An outdoor drone dock has a plastic landing pad that two lids close over. This part keeps rain from running down between pad and lids along one half of the pad, from mid-end to mid-end. Sizes are from the pad's centre, z from the ground.

- The pad's edge is at x = ±244 and y = 260, with a tab out to y = 277 for |x| < 48, tapering back by |x| = 58.
- Its top is at z = 320, dipping at the ends to 273 for |y| < 50, with slopes that end at |y| = 132.
- Shut lids present inner faces at x = ±250, and at y = 263.3 near the ends to 266.4 at |x| = 72.
- Over the tab the lids leave a notch. Its edges run through (x, z) = (±85, 309), (±52, 332) and (±3, 344), and carry foam 4.5 mm high.
- Each lid turns about a hinge at x = ±250, z = 170. Its drive gives 20 N m, and 40 N m at most.
- Rain, sun, -20 to 40 °C; several closings a day.
- 8,000 a year.

The seal must follow a dipping edge, meet two lids from different sides and fill a notch. A moulded EPDM part does all three and stands weather and cold.

A band 1.5 mm thick and 8 mm high gives a face to bond to the pad's skirt. From its top a lip 0.8 mm thick slopes down at 25° and reaches out to x = ±251 at the ends, and 1 mm past the cheeks' inner faces along the side. The shut lids therefore press it by 1 mm, and it folds down. A level lip 2 mm thick would hold them open: they meet it edge-on, near the corners the cheeks leave only 1.7 mm beside the band for 2 mm of rubber to fold into, and at the ends a squeeze of 1 mm in 5.4 takes 1.1 N per mm (rubber of 3 MPa), so 590 N over 530 mm, or 75 N m at a mean 127 mm above the hinge, against the drive's 40. At 0.8 mm and 5 mm long the lip buckles at 0.013 N per mm (π²EI/4L²), so the ends take 7 N, or 0.9 N m. Rubbing along the cheeks adds 4 N m at most (0.05 N per mm over 360 mm, friction of 1, 230 mm from the hinge). That makes 5 of the drive's 20 N m.

On the tab stands a gable 6 mm thick. Its outline lies 3.5 mm inside the notch, so the 4.5 mm foam is squeezed by 1 mm there too.

The part ends at the middle of the pad's ends. Turned half round, the same shape closes the ring, so one mould of half the size is enough.

CAD program (build123d, mm):

```python
"""Pad seal. Half of a band round the pad's skirt, with a lip that the shut lids lie on, and on the tab a gable that fills the notch between their cheeks."""

from math import atan2, cos, radians, tan
from build123d import *

PAD_X = 244
PAD_Y = 260
PAD_Z = 320
SEAT_Z = 273
RIM = [(50, SEAT_Z), (132, PAD_Z)]  # the pad's ends dip to the channel between these (y, z)
HINGE_X = 250
HINGE_Z = 170
LID_WALL = 3
LINER_FLOOR = 152
LID_Y = 266
SEAM_Z = HINGE_X + HINGE_Z
SEAL = 3
SEAL_FREE = 4.5
ADD, CUT, KEEP = Mode.ADD, Mode.SUBTRACT, Mode.INTERSECT
X, Y, Z = Vector(1, 0, 0), Vector(0, 1, 0), Vector(0, 0, 1)


def slope(angle):
    return tan(radians(angle))


def rect(x, y, r=0):
    """Corners of a rectangle; a single number is a half size."""
    (x0, x1), (y0, y1) = (v if isinstance(v, tuple) else (-v, v) for v in (x, y))
    return [(x0, y0, r), (x1, y0, r), (x1, y1, r), (x0, y1, r)]


def both_sides(half, across=1):
    """The corners, and their mirror images in the first (0) or second (1) coordinate."""
    return [*half, *(tuple(-v if i == across else v for i, v in enumerate(p)) for p in reversed(half))]


def outline(corners, inset=0):
    """A sketch through corners (u, v) or (u, v, radius), moved inward by inset."""
    spots = [Vector(c[0], c[1]) for c in corners]
    hand = 1 if sum(a.cross(b).Z for a, b in zip(spots, spots[1:] + spots[:1])) > 0 else -1
    turns = []
    for k, spot in enumerate(spots):
        come, go = (spot - spots[k - 1]).normalized(), (spots[(k + 1) % len(spots)] - spot).normalized()
        bend = atan2(come.cross(go).Z, come.dot(go))
        spot += Z.cross(come + go).normalized() * (hand * inset / cos(bend / 2))
        if len(corners[k]) < 3 or not corners[k][2]:
            turns.append([spot])
            continue
        r = max(corners[k][2] - inset * (1 if bend * hand > 0 else -1), 0.2)
        reach = r * abs(tan(bend / 2))
        turns.append([spot - come * reach, spot + (go - come).normalized() * (r / cos(bend / 2) - r), spot + go * reach])
    edges = []
    for turn, following in zip(turns, turns[1:] + turns[:1]):
        if len(turn) == 3:
            edges.append(Edge.make_three_point_arc(*turn))
        if (following[0] - turn[-1]).length > 1e-6:
            edges.append(Edge.make_line(turn[-1], following[0]))
    return Face(Wire(edges))


def prism(corners, axis, start, end, draft=0, inset=0, mode=ADD):
    """An outline drawn out along an axis, narrowing by the draft. It lies in (y, z) for "x", (x, z) for "y" and (x, y) for "z"."""
    plane, way = {"x": (Plane.YZ, X), "y": (Plane.XZ, Y), "z": (Plane.XY, Z)}[axis]
    first = Pos(way * start) * (plane * outline(corners, inset))
    if not draft:
        return extrude(first, end - start, dir=way, mode=mode)
    last = Pos(way * end) * (plane * outline(corners, inset + abs(end - start) * slope(draft)))
    return loft([first, last], ruled=True, mode=mode)


def block(x, y, z, r=0, draft=0, mode=ADD):
    return prism(rect(x, y, r), "z", *z, draft=draft, mode=mode)


def rim_profile(drop=0, reach=330):
    return both_sides([*((y, z - drop, 12) for y, z in RIM), (reach, PAD_Z - drop), (reach, 200)], 0)


TAB_X = 58
TAB_Y = PAD_Y + 17
PAD_PLAN = both_sides([(-PAD_X, PAD_Y, 12), (-TAB_X, PAD_Y, 4), (10 - TAB_X, TAB_Y, 6), (TAB_X - 10, TAB_Y, 6), (TAB_X, PAD_Y, 4), (PAD_X, PAD_Y, 12)])


def pad_plan(inset, mode=ADD):
    return prism(PAD_PLAN, "z", 225, 400, draft=1, inset=inset - (PAD_Z - 225) * slope(1), mode=mode)


LID_RIM = [(244, 100), (249, 190, 5), (365, 190, 12), (381, 206, 12), (389, 335, 20), (412, 368, 20), (424, SEAM_Z - SEAL, 2), (620, SEAM_Z - SEAL), (620, 100)]
SILL_Z = 170
BAND_DROP = (4, 12)  # the band's top and foot, below the pad's rim
LIP_T = 0.8
LIP_LEAN = 25
LIP_ROOT = (PAD_X + 3, PAD_Y + 1.7)  # just clear of the band; from here the lip slopes down
LIP_SQUEEZE = 1
CHEEK_DRAFT = 1


def shut(x, z):
    """Where a point of the open lid stands when it is shut."""
    return (HINGE_X + HINGE_Z - z, HINGE_Z - HINGE_X + x)


def cheek_y(z):
    """The inner face of a lid's cheek."""
    return LID_Y - LID_WALL + (z - LINER_FLOOR) * slope(CHEEK_DRAFT)


GABLE_X, GABLE_Y = 72, (LID_Y - 1, LID_Y + 5)


def pad_block():
    with BuildPart() as solid:
        pad_plan(0)
        split(bisect_by=Plane.XY.offset(PAD_Z), keep=Keep.BOTTOM)
    return solid.part


def under_lip(inset):
    """All that lies under the lip's upper face, moved inward by inset. The face follows the rim, and slopes down outside the band."""
    top, (x, y) = PAD_Z - BAND_DROP[0], LIP_ROOT
    profile = both_sides([*((v, z - BAND_DROP[0], 12) for v, z in RIM), (y, top), (330, top - (330 - y) * slope(LIP_LEAN)), (330, 200)], 0)
    x -= inset * slope(LIP_LEAN / 2)
    with BuildPart() as body:
        prism(profile, "x", -x, x, inset=inset)
        for way in (-1, 1):
            prism(profile, "x", way * x, way * (x + 10), draft=LIP_LEAN, inset=inset)
    return body.part


end = shut(0, SILL_Z)[0] + LIP_SQUEEZE
side = [(x, cheek_y(SEAM_Z - x) + LIP_SQUEEZE) for x in (end, GABLE_X)]
with BuildPart() as band:
    pad_plan(-1.5)
    prism(rim_profile(BAND_DROP[0]), "x", -300, 300, mode=KEEP)
    prism(rim_profile(BAND_DROP[1]), "x", -300, 300, mode=CUT)
with BuildPart() as gable:
    ridge = [shut(*corner[:2]) for corner in LID_RIM[4:7]]
    prism(both_sides([(ridge[0][0], 280), ridge[0], (*ridge[1], 20), ridge[2]], 0), "y", *GABLE_Y, inset=SEAL_FREE - LIP_SQUEEZE)
    block(GABLE_X, GABLE_Y, (PAD_Z - BAND_DROP[1], 400), mode=KEEP)  # its feet pass through the lip
with BuildPart() as seal:
    prism(both_sides(both_sides([(*side[0], 2), side[1], (GABLE_X, GABLE_Y[1])], 0)), "z", 250, PAD_Z)
    add(under_lip(0), mode=KEEP)
    add(under_lip(LIP_T), mode=CUT)
    add([band.part, gable.part])
    add(pad_block(), mode=CUT)
    split(bisect_by=Plane.XZ, keep=Keep.BOTTOM)

result = seal.part
```
